- Keeps the outer rings of two angular contact bearings apart, on a pinion shaft in a robot's wrist.
- Bearings: 12 x 32 x 10, back to back, in one Ø32 bore. The gap between them is 22 mm.
- A steel sleeve, Ø17 outside, fills the same gap between the inner rings and turns with the shaft.
- The pair is sold with a light preload, which must survive clamping. The two lengths must therefore agree.
- The outer rings' side faces reach in to about Ø22.
- Thrust: up to 2.4 kN passes through from one outer ring to the other.
- In oil, warming by up to 40 K.
- 6,000 a year, two in each robot.

What matters here is a length equal to the sleeve's, so both ends are ground in one load with the sleeve, and the two stay a pair.

Steel keeps them equal when warm. An aluminium spacer would outgrow a steel sleeve by 22 × 11.5e-6 × 40 = 0.010 mm, enough to upset a light preload.

The ring is turned from 42CrMo4 bar. Its outside is 31.9 mm, 0.1 under the housing bore, so it slides in and leaves the bearings to centre themselves. The 26 mm bore clears the turning sleeve by 4.5 mm all round and still bears well on the rings' faces.

Small chamfers of 0.4 mm on the outer edges leave about 229 mm² of end face. At 2.4 kN that is 10 MPa.

CAD program (OpenSCAD, mm):

```openscad
// Pinion spacer.

$fn = 96;

// angular contact ball bearing 7201 B, 12 x 32 x 10
PINION_REAR = 594;
HYPOID_SEAT = 636;
PINION_SEAT = 32;
PINION_BEARING_W = 10;
PINION_SPAN = [PINION_REAR + PINION_BEARING_W, HYPOID_SEAT - PINION_BEARING_W];

// A solid of revolution about z, from corners [diameter, z].
module turned(profile) {
    rotate_extrude()
        polygon([for (c = profile) [c[0] / 2, c[1]]]);
}

function tube(bore, d, z0, z1, edge) = [
    [bore, z0], [d - 2 * edge, z0], [d, z0 + edge],
    [d, z1 - edge], [d - 2 * edge, z1], [bore, z1]
];

PINION_SPACER = tube(26, PINION_SEAT - 0.1, PINION_SPAN[0], PINION_SPAN[1], 0.4);

turned(PINION_SPACER);
```
